Guided air cylinders push a tall plate against a stack of containers to square it, and each cylinder needs a seat on a horizontal frame tube 100 mm wide. From the tube's inner face toward the stack, the middle of the cylinder's four M10 screws lies at 153, on a pattern of 82.5 along the tube by 62.5 across it, and its body is 162 wide, 125 long and 78 high. The cylinder pushes with up to 1,870 N, 39 mm above its seat, and carries 23 kg of plate whose centre hangs 342 mm from the tube when extended; some seats lie on top of the tube and others beneath it, and 120 a year are needed.

The seat is a short cantilever. The hanging plate and the cylinder bend it down with about 90 N m, and the push bends it up with 1,870 N x 44 mm = 82 N m. The two oppose each other, so I size it for the larger.

A flat S235 plate of 320 x 180 x 10 does this. It covers the tube's full 100 mm for welding and reaches 220 mm beyond, under the whole cylinder. Across the 180 mm width the section modulus is 3,000 mm³, so the stress is 30 MPa. The thickness comes from the M10 threads, which are tapped straight into the plate and need about a diameter of depth.

The outline is laser-cut, and the four threads are drilled and tapped afterwards. A plain blank would give the cylinder nothing to screw into, so four M10 threads go right through the plate, 82.5 apart along the tube and 62.5 across it. Their middle lies 93 mm from the plate's middle toward the stack, which puts it 153 from the tube's inner face. With no folds or ribs, the same plate fits on top of a tube or below one.

The part in build123d (millimetres):

```python
"""Cylinder shelf, with the four M10 threads for its cylinder.

The origin is the middle of the underside. The tube's inner face lies at x = 60, and the stack toward -x.
"""

from collections import namedtuple
from build123d import *

STANDING = (Align.CENTER, Align.CENTER, Align.MIN)
Plate = namedtuple("Plate", "w h t")
ScrewHole = namedtuple("ScrewHole", "at along d depth tapped sunk")
CORNER = 2  # radius of laser-cut corners
CYLINDER_SHELF = Plate(w=320, h=180, t=10)
SCREW_MIDDLE = -93  # the middle of the cylinder's screws, from the plate's middle
SCREW_PATTERN = (62.5, 82.5)  # across the frame tube and along it


def screw_holes(piece):
    """The clearance and tapped holes of the screw patterns that pass through this piece."""
    for along, d, depth, sunk in sorted({(hole.along, hole.d, hole.depth, hole.sunk) for hole in HOLES[piece]}):
        mouths = sorted(hole.at for hole in HOLES[piece] if (hole.along, hole.d, hole.depth, hole.sunk) == (along, d, depth, sunk))
        with Locations(*[Plane(mouth, z_dir=along).location for mouth in mouths]):
            Cylinder(d / 2, depth, align=STANDING, mode=Mode.SUBTRACT)
            if sunk:
                Cone(sunk / 2, 0, sunk / 2, align=STANDING, mode=Mode.SUBTRACT)


# M10 through threads, drawn at their full diameter; the tapping drill is 8.5
HOLES = {"Cylinder shelf": {ScrewHole((SCREW_MIDDLE + i * SCREW_PATTERN[0] / 2, j * SCREW_PATTERN[1] / 2, CYLINDER_SHELF.t), (0, 0, -1), 10,
        CYLINDER_SHELF.t, True, 0) for i in (-1, 1) for j in (-1, 1)}}

with BuildPart() as piece:
    with BuildSketch():
        RectangleRounded(CYLINDER_SHELF.w, CYLINDER_SHELF.h, CORNER)
    extrude(amount=CYLINDER_SHELF.t)
    screw_holes("Cylinder shelf")

result = piece.part
```
